Inside a small vacuum's head, one piece must hold down motor, cell and eye board, and carry the main board. Datum: motor's top face z=0 on its axis; front −y; mm.

Motor: 20 dia, 15 across x-flats, pushed up by foam; 10 dia boss on top, 2 high; tags on its −x side.
Posts: 4.5 dia, bored 1.6, tops z=−2.2 at (0,±16).
Cell: 18.4 dia along y, axis x=18.6, z=−15.1.
Eye board: top edge z=−6.4, y=−30 to −31.
Main board: underside z=2.5, 2.2 holes at (±16,0) and (0,±9.5), switch on the axis. Connectors hang up to 5.5 under it at x=11.6–19.2, y=4.5–14.5; x=−19.2 to −11.6, y=−13.5 to −5.5; x=−12 to −6, y=13–17.3; x=6–10, y=−17.3 to −12.9.
Shell inside: radius 32.4 at z=0, 30.9 at z=1.4.
Screws, for posts and main board: 2 × 6 thread-forming, head 3.8 dia, 1.6 high.

A thumb puts 50 N on the switch. 100,000 a year.

The thumb decides the middle of this piece. A collar round the motor's boss rises to z=2.5 and backs the board round the switch. From there the plate and its skirt carry the 50 N outward, and a short rib at each end leads it from the skirt to a post, 25 N each, because the motor stands on foam and cannot take it.

The rest is a 1.4 mm ABS plate with arms that pass between the connectors. One arm carries a curved rib that rests on the cell. Another reaches forward and ends 0.2 mm above the eye board, so the board can rise no further. A 2.8 mm skirt fits round the motor with 0.15 mm of play at the plate and 0.18 at its lower edge, and stays open on the tags' side.

Sockets 1 mm deep centre the clamp on its posts, and the screw heads sit sunk below the board. Two 2 mm pins locate the main board and two bosses take its screws. Everything draws along z, so a straight-pull mould without slides makes it. Without draft the skirt with its two ribs, 2.8 mm deep, and the collar with its bore would drag on the steel, so they lean by 0.6°, as the bosses do.

The part in build123d (millimetres):

```python
"""Motor clamp. Holds motor, cell and eye board down and carries the main board. Origin: where it bears on the motor. Heights among the constants count from the motor's lower face, MOTOR_L below that."""

from functools import cache
from math import cos, radians, sin, tan
from build123d import *

BODY_R = 40
DRAFT, RIB_DRAFT = 1, 0.6  # degrees
RIB = 1.2  # ribs and light walls
PLAY = 0.2  # between mouldings
LEAD_IN = 0.3
ROOT_R = 0.5  # where ribs and bosses meet a wall
PILOT_D, CLEAR_D, BOSS_D, WELL_D = 1.6, 2.3, 4.5, 4.6
PILOT_DEPTH = 6
SPIGOT_R, SPIGOT_H = BOSS_D / 2 + 0.1, 1  # a cup that centres a boss
DOME_ARCS = ((126, 9), (17, 63), (26, 86.5))  # flank, shoulder, crown: radius, and the slope at which each ends
DOME_WALL = 2.2
EYE_Z = 13.6
DECK_Z = -2.1
DECK_T = 1.4
DECK_TOP = DECK_Z + DECK_T
POCKET_PLAY = 0.15
POST_Y = 16
POST_TOP = 22.8
MOTOR_D = 20
MOTOR_FLATS = 15
MOTOR_L = 25
MOTOR_TAIL_D = 10
CELL_D, CELL_L, CELL_X = 18.4, 38, 18.6
PAD_T = 2
PAD_SQUEEZE = 0.6
CELL_Z = DECK_TOP + PAD_T - PAD_SQUEEZE + CELL_D / 2
CLAMP_T, CLAMP_SKIRT_H, CLAMP_ARM_W, CLAMP_REACH, CLAMP_BOSS_DROP = 1.4, 2.8, 5.5, 23, 4.1
DOWEL_Y, DOWEL_D, DOWEL_SHOULDER_D = 9.5, 2, 3.4
KEEPER_W, KEEPER_REACH, KEEPER_FOOT_L = 4, 31.3, 3  # an arm of the clamp that keeps the eye board in its grooves
PCB_T = 1
MAIN_Z = 27.5
MAIN_SCREW_X = 16
EYE_BOARD_H = 10


def lean(height, angle=DRAFT):
    """How far a wall leans over that height."""
    return height * tan(radians(angle))


def polar(radius, bearing):
    return radius * cos(radians(bearing)), radius * sin(radians(bearing))


POSTS = [(0, POST_Y), (0, -POST_Y)]
MAIN_SCREWS = [(MAIN_SCREW_X, 0), (-MAIN_SCREW_X, 0)]
DOWELS = [(0, DOWEL_Y), (0, -DOWEL_Y)]


def turned(*corners):
    """A ring or disc about z, from the corners (radius, height) of its section."""
    with BuildPart() as ring:
        with BuildSketch(Plane.XZ):
            with BuildLine():
                Polyline(*corners, close=True)
            make_face()
        revolve(axis=Axis.Z)
    return ring.part


def pin(diameter, foot, tip):
    """A drafted round pin or core, that diameter at its tip and wider at its foot."""
    return turned((0, foot), (diameter / 2 + lean(abs(tip - foot), RIB_DRAFT), foot), (diameter / 2, tip), (0, tip))


def pilot(mouth, floor):
    """A screw's drafted pilot hole with its lead-in."""
    way = 1 if floor > mouth else -1
    r, taper = PILOT_D / 2, lean(abs(floor - mouth) / 2, RIB_DRAFT)
    return turned((0, mouth), (r + LEAD_IN, mouth), (r + taper, mouth + way * LEAD_IN), (r - taper, floor), (0, floor))


def can_outline(more=0):
    """The motor's flat-sided section."""
    with BuildSketch() as outline:
        Circle(MOTOR_D / 2 + more)
        Rectangle(MOTOR_FLATS + 2 * more, 2 * MOTOR_D, mode=Mode.INTERSECT)
    return outline.sketch


def level_face(part, height):
    """The largest flat face at that height."""
    return part.faces().filter_by(Plane.XY).filter_by_position(Axis.Z, height - 0.01, height + 0.01).sort_by(SortBy.AREA)[-1]


@cache
def dome_body(inset=0, below=0):
    """The solid under the dome's skin, or under a surface that far inside it; it may run on below the dome's foot."""
    with BuildPart() as body:
        with BuildSketch(Plane.XZ):
            with BuildLine() as skin:
                at, slope = Vector(BODY_R, 0), DRAFT
                for radius, end in (*DOME_ARCS, (None, 90)):
                    radius = radius or at.X / cos(radians(slope))
                    centre = at - Vector(polar(radius, slope))
                    arc = CenterArc(centre, radius - inset, slope, end - slope)
                    at, slope = centre + Vector(polar(radius, end)), end
                foot = Vector(BODY_R, 0) - Vector(polar(inset, DRAFT))
                skirt = [foot + (lean(below), -below)] if below else []
                Polyline(foot, *skirt, (0, foot.Y - below), arc @ 1)
            make_face()
        revolve(axis=Axis.Z)
    return body.part


seat, cup_floor = MAIN_Z - MOTOR_L, POST_TOP - MOTOR_L
cup_d = WELL_D + 2 * RIB
with BuildPart() as saddle:
    with BuildSketch():
        with Locations((MOTOR_FLATS / 2 + 0.6, 0)):
            Rectangle(CLAMP_REACH - MOTOR_FLATS / 2 - 1, RIB, align=(Align.MIN, Align.CENTER))
    extrude(amount=CELL_Z + CELL_D / 2 - 1 - MOTOR_L, taper=RIB_DRAFT)
    with Locations((CELL_X, 0, CELL_Z - MOTOR_L)):
        Cylinder(CELL_D / 2, CELL_L, rotation=(90, 0, 0), mode=Mode.SUBTRACT)
with BuildPart() as keeper:
    foot, root = EYE_Z + EYE_BOARD_H / 2 + PLAY - MOTOR_L, POST_Y + WELL_D / 2 + ROOT_R
    with BuildSketch():
        with Locations((0, -root)):
            Rectangle(RIB, KEEPER_REACH - PLAY - root, align=(Align.CENTER, Align.MAX))
    extrude(amount=foot, taper=RIB_DRAFT)
    with BuildSketch(Plane.YZ):
        with BuildLine():
            Polyline((KEEPER_FOOT_L - KEEPER_REACH, foot), (-root, foot), (-root, cup_floor), close=True)
        make_face()
    extrude(amount=RIB, both=True, mode=Mode.SUBTRACT)
with BuildPart() as skirt:  # open toward the motor's tags, and drafted on every side
    with BuildSketch():
        add(can_outline(POCKET_PLAY + RIB))
    extrude(amount=-CLAMP_SKIRT_H, taper=RIB_DRAFT)
    with BuildSketch():
        add(can_outline(POCKET_PLAY))
    extrude(amount=-CLAMP_SKIRT_H, taper=-RIB_DRAFT, mode=Mode.SUBTRACT)
    with BuildSketch():
        with Locations((1 - MOTOR_FLATS / 2, 0)):
            Rectangle(MOTOR_D, 2 * MOTOR_D, align=(Align.MAX, Align.CENTER))
    extrude(amount=-CLAMP_SKIRT_H, taper=-RIB_DRAFT, mode=Mode.SUBTRACT)
    with BuildSketch():
        with GridLocations(0, POST_Y + MOTOR_D / 2 - 2, 1, 2):  # ribs that carry a thumb's force on to the posts
            Rectangle(RIB, POST_Y - MOTOR_D / 2 - 3.6)
    extrude(amount=-CLAMP_SKIRT_H, taper=RIB_DRAFT)
with BuildPart() as clamp:
    with BuildSketch():
        add(can_outline(POCKET_PLAY + RIB))
        SlotCenterToCenter(2 * POST_Y, cup_d, rotation=90)
        with Locations((-MAIN_SCREW_X - CLAMP_ARM_W / 2, 0)):
            RectangleRounded(MAIN_SCREW_X + CLAMP_ARM_W / 2 + CLAMP_REACH, CLAMP_ARM_W, 1.5, align=(Align.MIN, Align.CENTER))
        RectangleRounded(KEEPER_W, KEEPER_REACH, ROOT_R, align=(Align.CENTER, Align.MAX))
    extrude(amount=CLAMP_T)
    add(dome_body(DOME_WALL + 2 * PLAY).moved(Pos(0, 0, -MOTOR_L)), mode=Mode.INTERSECT)
    add(keeper.part)
    add(pin(MOTOR_TAIL_D + 2 * (PLAY + RIB), CLAMP_T, seat))  # a collar that backs the board under the switch
    add(pin(MOTOR_TAIL_D + 2 * PLAY, 0, seat), mode=Mode.SUBTRACT)  # the bore for the motor's boss
    add(skirt.part)
    add(saddle.part)
    with Locations(*POSTS):  # sunk seats for its screws, with a socket for each post
        add(turned((0, 0), (cup_d / 2 - 0.1, 0), (cup_d / 2 - 0.15, cup_floor - SPIGOT_H),
                   (SPIGOT_R + LEAD_IN, cup_floor - SPIGOT_H), (SPIGOT_R, cup_floor), (0, cup_floor)))
        add(pin(WELL_D, CLAMP_T, cup_floor + RIB), mode=Mode.SUBTRACT)
        Cylinder(CLEAR_D / 2, 4 * CLAMP_SKIRT_H, mode=Mode.SUBTRACT)
    with Locations(*MAIN_SCREWS):
        add(pin(BOSS_D, 0, -CLAMP_BOSS_DROP))
        add(pin(BOSS_D, CLAMP_T, seat))
        add(pilot(seat, seat - PILOT_DEPTH + 0.4), mode=Mode.SUBTRACT)
    with Locations(*DOWELS):  # pins that locate the board
        add(pin(DOWEL_SHOULDER_D, CLAMP_T, seat))
        add(pin(DOWEL_D, seat, seat + PCB_T))
    fillet([edge for root in level_face(clamp, CLAMP_T).inner_wires() for edge in root.edges() if edge.radius < WELL_D / 2 - 0.01], LEAD_IN)

result = clamp.part
```
